This cap closes the front of a 40 mm bore air cylinder and guides its 12 mm rod. Depths run from the outer face; y points to the port side.

- Barrel: 54.5 mm square, its end at 15 mm; O-ring 41 x 1 between.
- Cap screws at (-19, 19) and (19, -19): M9, heads 11.8 x 8 mm, sunk.
- Customer's M6 bolts at the other corners, with 9 mm sleeves 5 mm deep.
- Bush 12 x 14 x 8; snap-in rod seal, groove 16.5 x 3.2, wiper ahead.
- Buffer 27 mm across, 4 mm high, foot 28 x 1.2. The piston stops on it at 17.2 mm; its face is coned 1 mm, from 31 to 38 mm diameter.
- G1/8 fitting on top, feeding the chamber.
- Switch slots on the other sides, 7.6 mm off centre: mouth 5.4, inside 6.6, lip 25.3 and floor 22 mm from the axis.

Loads: 15 bar proof, 4.3 kN on the buffer, 210 N sideways on the bush. 10,000 a year.

The depth is spent from the outside in: a 1 mm mouth for the wiper, 3.2 mm of seal groove, a 1 mm web that stops the bush, 8 mm of bush, then the buffer's floor at 13.2 mm.

I saw the cap from solid 6061-T6 extrusion that already has the slots. Spigot, bush seat and seal groove are turned in one chucking, so the rod runs true to the bore. The spigot is 39.92 mm, leaving room for anodising. A 0.75 mm groove squeezes the O-ring by 25%.

Screw heads sit in 12.5 mm counterbores, 8.2 mm deep, with 6.8 mm of metal under them. The port is 8 mm off centre, toward the tapped corner. As far the other way, its thread would reach 12.87 mm from centre and cut the counterbore, whose edge is at 12.75 mm.

A straight 4 mm passage leads from the port's bottom into a dish that matches the piston. The buffer's foot snaps into a 28.2 mm undercut.

CAD program (CadQuery, mm):

```python
"""Front cap."""

import cadquery as cq

BORE = 40
EDGE = 0.2  # edge break, and the radius in turned corners
LEAD = 0.3  # chamfer where a fit goes in
CAP_W = 54.8
CAP_L = 15
FLANK_R, CORNER_R = 15, 1
SLOT_AT, SLOT_MOUTH, SLOT_W = 7.6, 5.4, 6.6  # T-slots for magnetic switches
SLOT_LIP, SLOT_FLOOR, SLOT_R = 25.3, 22, 0.4  # lip and floor count from the axis, so a switch slides from barrel to cap
SQUARE = 38
SCREWS_AT = [(-SQUARE / 2, SQUARE / 2), (SQUARE / 2, -SQUARE / 2)]
MOUNTS_AT = [(-x, y) for x, y in SCREWS_AT]
MOUNT_D = 6
MOUNT_MOUTH = 6.4
SLEEVE_D, SLEEVE_DEPTH = 9, 5  # seats for centring sleeves
HEAD_SEAT_D, HEAD_SEAT_DEPTH = 12.5, 8.2
SCREW_HOLE_D = 9.2
PORT_D = 9.73
PORT_CORE = 8.8
PORT_X, PORT_AT, PORT_MOUTH = 8, 8.2, 10.2
PORT_THREAD_L, PORT_DEPTH = 10.8, 12.5  # 8.5 of full thread and the lead of the tap
PASSAGE_D, PASSAGE_X, PASSAGE_Y = 4, 9, 14.5
SPIGOT_D, SPIGOT_L = BORE - 0.08, 1.8  # the play leaves room for the anodising
CAP_RING_ID, CAP_RING_CORD = 41, 1  # seals on the barrel's end face
CAP_GROOVE_D, CAP_GROOVE_W, CAP_GROOVE_DEPTH = CAP_RING_ID + 2 * CAP_RING_CORD, 1.5, 0.75
DISH_D, DISH_RIM_D, DISH = 31, 38, 1  # the piston thickens toward its middle, and the caps are dished to match
BUFFER_D = 27
BUFFER_H = 4
BUFFER_PROUD = 1.4  # an end blow of 0.56 J at 10 bar takes 0.65 of it, and 1.05 at 80 C
FOOT_D = 28
FOOT_H = 1.2
UNDERCUT_D, UNDERCUT_W = FOOT_D + 0.2, FOOT_H + 0.1
DISH_FLOOR = CAP_L + SPIGOT_L - DISH  # this and the other depths count from a cap's outer face
BUFFER_FACE = DISH_FLOOR + BUFFER_PROUD
BUFFER_FLOOR = BUFFER_FACE - BUFFER_H
BUSH_D = 14
BUSH_L = 8
GLAND_D, GLAND_AT, GLAND_W = 16.5, 1, 3.2  # the rod seal snaps into this groove from the front
ROD_HOLE_D = 12.6  # between seal and bush
MOUTH_D = 14  # the wiper lip stands free in it


def section(width, length):
    """Square with rounded flanks, and two sensor slots in each side but the top."""
    half = width / 2
    upper = [
        (half, SLOT_MOUTH / 2),
        (SLOT_LIP, SLOT_MOUTH / 2),
        (SLOT_LIP - (SLOT_W - SLOT_MOUTH) / 2, SLOT_W / 2),
        (SLOT_FLOOR, SLOT_W / 2),
    ]
    lower = [(x, -y) for x, y in reversed(upper)]
    slot = cq.Workplane("XY").polyline(upper + lower).close().extrude(-length)
    slots = slot.translate((0, SLOT_AT, 0)).union(slot.translate((0, -SLOT_AT, 0)))

    outline = (
        cq.Workplane("XY")
        .rect(width, SQUARE + 2 * FLANK_R)
        .extrude(-length)
        .edges("|Z")
        .fillet(FLANK_R)
        .intersect(cq.Workplane("XY").rect(2 * width, width).extrude(-length))
        .edges("|Z")
        .edges("<Y or >Y")
        .fillet(CORNER_R)
    )
    for side in (0, 180, 270):
        outline = outline.cut(slots.rotate((0, 0, 0), (0, 0, 1), side))
    return (
        outline.edges("|Z")
        .filter(lambda e: min(abs(e.Center().x), abs(e.Center().y)) < SLOT_AT + SLOT_W)
        .fillet(SLOT_R)
    )


def recess(d, start, end):
    """Round room on the axis, between two depths under z = 0."""
    return cq.Workplane("XY", origin=(0, 0, -start)).circle(d / 2).extrude(start - end)


def rim(part, d, z):
    """The circular edge of that diameter at that height."""
    return part.edges("%CIRCLE").filter(
        lambda e: abs(2 * e.radius() - d) < 0.01 and abs(e.Center().z - z) < 0.01
    )


def cap_body():
    """The cap before the rod's hole, seal groove and bush seat are cut. The outer face is z = 0, the port looks along +y."""
    inner = -CAP_L - SPIGOT_L
    cap = section(CAP_W, CAP_L)

    # O-ring groove in the joint face, and dished spigot
    cap = cap.cut(
        cq.Workplane("XY", origin=(0, 0, -CAP_L))
        .circle(CAP_GROOVE_D / 2)
        .circle(CAP_GROOVE_D / 2 - CAP_GROOVE_W)
        .extrude(CAP_GROOVE_DEPTH)
    )
    cap = cap.union(cq.Workplane("XY", origin=(0, 0, inner)).circle(SPIGOT_D / 2).extrude(SPIGOT_L))
    cap = cap.cut(cq.Solid.makeCone(DISH_RIM_D / 2, DISH_D / 2, DISH, cq.Vector(0, 0, inner)))
    cap = rim(cap, SPIGOT_D, inner).chamfer(EDGE)

    # undercut seat of the buffer
    cap = cap.cut(recess(BUFFER_D, BUFFER_FLOOR, DISH_FLOOR))
    cap = cap.cut(recess(UNDERCUT_D, BUFFER_FLOOR, BUFFER_FLOOR + UNDERCUT_W))
    cap = rim(cap, BUFFER_D, -DISH_FLOOR).chamfer(LEAD)

    cap = (
        cap.faces(">Z")
        .workplane(origin=(0, 0, 0))
        .pushPoints(SCREWS_AT)
        .cboreHole(SCREW_HOLE_D, HEAD_SEAT_D, HEAD_SEAT_DEPTH)
        .faces(">Z")
        .workplane(origin=(0, 0, 0))
        .pushPoints(MOUNTS_AT)
        .cboreHole(MOUNT_D, SLEEVE_D, SLEEVE_DEPTH)
    )
    cap = rim(cap, MOUNT_D, -SLEEVE_DEPTH).chamfer((MOUNT_MOUTH - MOUNT_D) / 2)

    port_at = (PORT_X, CAP_W / 2, -PORT_AT)
    cap = (
        cap.faces(">Y")
        .workplane(origin=port_at)
        .cskHole(PORT_D, PORT_MOUTH, 90, depth=PORT_THREAD_L)
        .faces(">Y")
        .workplane(origin=port_at)
        .hole(PORT_CORE, PORT_DEPTH)
    )

    # air passage from the bottom of the port to the dish
    return cap.cut(
        cq.Workplane("XY", origin=(PASSAGE_X, PASSAGE_Y, -PORT_AT))
        .circle(PASSAGE_D / 2)
        .extrude(inner + PORT_AT)
    )


cap = (
    cap_body()
    .faces(">Z")
    .workplane(origin=(0, 0, 0))
    .cboreHole(ROD_HOLE_D, MOUTH_D, GLAND_AT)
)
# seal groove and bush seat
cap = cap.cut(recess(GLAND_D, GLAND_AT, GLAND_AT + GLAND_W))
cap = cap.cut(recess(BUSH_D, BUFFER_FLOOR - BUSH_L, BUFFER_FLOOR))
cap = rim(cap, BUSH_D, -BUFFER_FLOOR).chamfer(LEAD)

result = cap
```
